Background: a round encoder board has to stand behind the rear bearing of a servo motor, facing a magnet on the shaft. This part carries it, 20,000 times a year. Heights count from the floor of the recess in the bracket.

- Bracket: a recess 48 in diameter and 1 deep; M2.5 threads on a 36 mm circle at 30, 150 and 270°.
- A bearing plate 2 mm thick lies on the same floor. It is a ring 29.2 across, whose sides run straight out to three ears. These are 7.4 wide and reach radius 21.7 at 90, 210 and 330°.
- Board: 44 across, 1.6 thick, front face at 14 mm. A metal standoff at 330° already holds one point; two more are needed, at 120 and 240° on a 38 mm circle.
- The magnet's hub, 16.2 across, turns in the middle.
- The surrounding cover narrows toward the rear, to 53 mm inside at the board.
- About 95 °C, with vibration.

The middle must stay open for hub and bearing plate, so the carrier is an open ring, injection-moulded in PBT-GF30, which keeps its shape at 95 °C. Its foot is 47.8 mm across, and the bracket's recess centres it.

The wall is 1.9 mm thick and stands 15.6 mm high, level with the board's rear face, so the board's edge is sheltered. It opens at 0.6° toward the rear for draft, which leaves about 0.15 mm round the board.

Three feet, 2 mm thick, lie between the ears of the bearing plate and take the M2.5 screws. Two posts, 4.6 mm thick, rise to 14 mm and are tied to the wall by ribs. Each has a 1.8 mm hole, 7 mm deep, for a tapping screw. From below they are cored out to 2.4 mm, so no thick plastic sinks and moves the board's seat.

CAD program (FreeCAD, mm):

```python
"""Encoder carrier."""

import math
import FreeCAD as App
import Part
from FreeCAD import Vector

M2_5 = (2.5, 0.45, 2.05, 2.9)
TAPPING_HOLE = 1.8  # for 2.2 screws in plastics
BOSS_CIRCLE, BOSS_W = 36, 5.4
CARRIER_ANGLE = 30
CARRIER_D, CARRIER_PLAY, CARRIER_WALL, CARRIER_FOOT, CARRIER_H = 48, 0.2, 1.9, 2, 14
POST_CIRCLE, POST_D, POST_HOLE_DEPTH, POST_CORE = 38, 4.6, 7, 2.4
POST_ANGLE = 120  # first of two posts; the board's third foot is a brass standoff, which joins the lead's screen to the frame
BOARD_T = 1.6
WALL = 1.8


def lean(height, angle):
    return height * math.tan(math.radians(angle))


def polar(radius, angle):
    return radius * math.cos(math.radians(angle)), radius * math.sin(math.radians(angle))


def turned(point, angle):
    (c, s), (x, y) = polar(1, angle), point[:2]
    return (x * c - y * s, x * s + y * c, *point[2:])


def around(points, count):
    """The points, repeated count times round the axis."""
    return [turned(p, 360 * k / count) for k in range(count) for p in points]


def section(*points):
    """A half section (r, z), to be revolved about z."""
    return Part.Face(Part.makePolygon([Vector(r, 0, z) for r, z in points + points[:1]]))


def boss_outline(x, radius, half_width, end, z):
    """A circle about (x, 0) with a web that runs out to x = end."""
    joint = x + math.sqrt(radius**2 - half_width**2)
    start, stop = Vector(joint, half_width, z), Vector(joint, -half_width, z)
    arc = Part.Arc(start, Vector(x - radius, 0, z), stop).toShape()
    web = Part.makePolygon([stop, Vector(end, -half_width, z), Vector(end, half_width, z), start])
    return Part.Wire([arc] + web.Edges)


CARRIER_SCREWS = around([polar(BOSS_CIRCLE / 2, CARRIER_ANGLE)], 3)
POSTS = around([polar(POST_CIRCLE / 2, POST_ANGLE)], 3)[:2]

foot, high = (CARRIER_D - CARRIER_PLAY) / 2, CARRIER_H + BOARD_T
rim = foot + lean(high, 0.6)


def on_inner_wall(vertex):
    p = vertex.Point
    return abs(math.hypot(p.x, p.y) - (foot - CARRIER_WALL + lean(p.z, 0.6))) < 1e-3


carrier = section((foot - CARRIER_WALL, 0), (foot - 0.3, 0), (foot, 0.3), (rim, high), (rim - CARRIER_WALL, high)).revolve(Vector(0, 0, 0), Vector(0, 0, 1), 360)

# three feet, and two posts for the board
for circle, angle, count, width, top in ((BOSS_CIRCLE, CARRIER_ANGLE, 3, BOSS_W, CARRIER_FOOT), (POST_CIRCLE, POST_ANGLE, len(POSTS), POST_D, CARRIER_H)):
    web = width if top == CARRIER_FOOT else WALL
    end = foot - CARRIER_WALL / 2
    draft = lean(top, 0.6)
    boss = Part.makeLoft([
        boss_outline(circle / 2, width / 2, web / 2, end, top),
        boss_outline(circle / 2, width / 2 + draft, web / 2 + draft, end + draft, 0),
    ], True, True)
    bosses = [boss.rotated(Vector(0, 0, 0), Vector(0, 0, 1), angle + 120 * k) for k in range(count)]
    carrier = carrier.fuse(bosses).removeSplitter()
    # the edges where the bosses meet the wall, but not those on top of the posts
    edges = [
        e for e in carrier.Edges
        if all(on_inner_wall(v) for v in e.Vertexes)
        and abs(max(v.Z for v in e.Vertexes) - top) < 1e-3
        and e.CenterOfMass.z < CARRIER_H - 1
    ]
    carrier = carrier.makeFillet(0.5, edges)

holes = [Part.makeCylinder(M2_5[3] / 2, high, Vector(*p)) for p in CARRIER_SCREWS]
for p in POSTS:
    holes.append(Part.makeCylinder(TAPPING_HOLE / 2, high, Vector(*p)))
    holes.append(Part.makeCone(POST_CORE / 2 + 0.1, POST_CORE / 2, CARRIER_H - POST_HOLE_DEPTH, Vector(*p)))

result = carrier.cut(holes).removeSplitter()
Part.show(result)
```
